Plug-on breakers in a switchboard have their fixing screws and wire ends on the outer side. A plate covers these, one for each column, and comes off whenever a breaker is changed. Distances count forward from the mounting pan and sideways from the board's centre line.

- Breaker faces stand at 107 mm. Their fronts stay visible up to 180 mm; their fixing screws are at 213 mm.
- The plate lies between two walls 802 mm apart. Each has an M5 thread at 296 mm, 13 mm beyond its face, on a seat 176 mm forward.
- A gutter cover hides those screws. Its folded edge, from 278 to 280 mm, reaches back to 179 mm; its sheet lies at 191 mm.
- Once that cover is off, two screws from the front must free the plate.
- Fingers must not get past it. It must be earthed.
- One design for left and right, 4,000 a year.

The plate has to lie close over the breakers, yet be screwed down 64 mm further forward, where a screwdriver reaches. A stepped section does both. It is laser cut and folded from 1.5 mm cold-rolled steel and powder coated; toothed screws cut through the coat to earth it.

The face runs from 183 to 284.5 mm, over the breakers' fixing screws. Its back is 3.5 mm in front of the breaker faces: too narrow for a finger, and a hand that leans on the free edge soon finds support.

The wall then rises to the seats. It stands 3 mm outside the gutter cover's folded edge, and it stiffens a plate 801 mm long that is held only at its ends.

The front lip carries an ear 18 mm wide at each end, which reaches 22.5 mm past the plate onto the seats. Its 6.5 mm hole leaves an M5 screw some play. Both ends are alike, so the plate turned round fits the other column.

The model, in OpenSCAD:

```openscad
// Side plate. With the gutter cover off, two screws free it, and the breakers' fixing screws lie open.
// The origin is on the front of the face, at its free edge and halfway along: 183 mm from the centre line, 112 mm forward of the pan.
// X points outward, Z forward.

$fn = 96;

THIN = 1.5;
SCREW_EDGE = 8;  // from a screw to 1 mm short of its tab's end
TRIM_HOLE = 6.5;
SPACE = 802;
FRONT = 176;  // the seats, forward of the pan
BARRIER_W = 569;
PLATE_X = 183;
PLATE_FRONT = 112;
EAR_XS = [287, 305];
EAR_SCREW = [296, 13];

width = BARRIER_W / 2 - PLATE_X;
lip = EAR_XS[1] - PLATE_X;
rise = FRONT - PLATE_FRONT;
screw = SPACE / 2 + EAR_SCREW[1];
eps = 0.01;

// Points of an arc from angle a to angle b.
function arc(centre, r, a, b, steps = $fn / 4) =
    [for (i = [0 : steps]) centre + r * [cos(a + (b - a) * i / steps), sin(a + (b - a) * i / steps)]];

// Section of the folded sheet, with an inner bend radius of one thickness.
module folded() {
    low = [width - 2 * THIN, THIN];
    high = [width + THIN, rise - THIN];
    polygon(concat(
        [[0, -THIN]],
        arc(low, 2 * THIN, -90, 0),
        arc(high, THIN, 180, 90),
        [[lip, rise], [lip, rise + THIN]],
        arc(high, 2 * THIN, 90, 180),
        arc(low, THIN, 0, -90),
        [[0, 0]]
    ));
}

// The lip runs on past both ends of the plate as screw tabs.
module ears() {
    x = EAR_XS[0] - PLATE_X;
    y = screw + SCREW_EDGE + 1;
    difference() {
        translate([x, -y, rise])
            cube([lip - x, 2 * y, THIN]);
        for (s = [-1, 1])
            translate([EAR_SCREW[0] - PLATE_X, s * screw, rise - eps])
                cylinder(d = TRIM_HOLE, h = THIN + 2 * eps);
    }
}

union() {
    rotate([90, 0, 0])
        linear_extrude(height = SPACE - 1, center = true)
            folded();
    ears();
}
```
